Some posts of a robot cell's fence also carry an emergency stop box. Heights are above the floor.

- The post stands on a foot plate 7.94 thick. With a cap 2 thick the fence is 1,800 high.
- Fence panels meet it with M6 screws at 450 and 1,550, on its centreline. The same post must serve in a straight run and at a corner of either hand.
- The stop box has two M6 screws at 1,135 and 1,265, on a face that no panel uses.
- All threads are blind rivet nuts that need 9 mm holes.
- Somebody may lean on the top with 500 N.
- Dry hall; 150 a year.

Leaning decides the section: 500 N at 1.8 m is 900 N m at the foot. A 50.8 square tube with a 3.2 wall and rounded corners has a modulus of about 8,680 mm³, so it sees 104 MPa, well inside S235. Square tube also gives four flat faces for panels and box.

It is sawn to 1,790, which with foot and cap makes the 1,800. I drill the two panel holes in all four faces, so one post suits a straight run and both corners. The face left over takes two more holes, 130 apart, for the stop box. Every hole goes through one wall only, and a jig sets the heights.

The part in CadQuery (millimetres):

```python
"""Button post. z = 0 is its lower end, on the foot plate and 7.94 above the floor."""

import cadquery as cq

FENCE_H = 1800
FENCE_GAP = 200
POST_W = 50.8
POST_WALL = 3.2
POST_LENGTH = 1790
RIVET_NUT_D = 9
POST_Z = 7.94
STILE_LENGTH = FENCE_H - FENCE_GAP
PANEL_BOLTS = (250, STILE_LENGTH - 250)
STOP_BOX_Z = 1200
STOP_BOX_SCREWS = [(0, 65), (0, -65)]


def bar(w, radius, length):
    """A square bar with round corners, standing on z = 0."""
    return cq.Workplane("XY").rect(w, w).extrude(length).edges("|Z").fillet(radius)


blank = bar(POST_W, 1.5 * POST_WALL, POST_LENGTH).cut(
    bar(POST_W - 2 * POST_WALL, 0.5 * POST_WALL, POST_LENGTH)
)

# rivet nuts for the panels, in all four walls
panel_points = [(0, FENCE_GAP - POST_Z + z) for z in PANEL_BOLTS]
panel_holes_x, panel_holes_y = (
    cq.Workplane(plane)
    .pushPoints(panel_points)
    .circle(RIVET_NUT_D / 2)
    .extrude(POST_W, both=True)
    for plane in ("YZ", "XZ")
)

# rivet nuts for the stop box, in the +X wall only
stop_box_holes = (
    cq.Workplane("YZ", origin=(0, 0, STOP_BOX_Z - POST_Z))
    .pushPoints(STOP_BOX_SCREWS)
    .circle(RIVET_NUT_D / 2)
    .extrude(POST_W)
)

result = blank.cut(panel_holes_x).cut(panel_holes_y).cut(stop_box_holes)
```
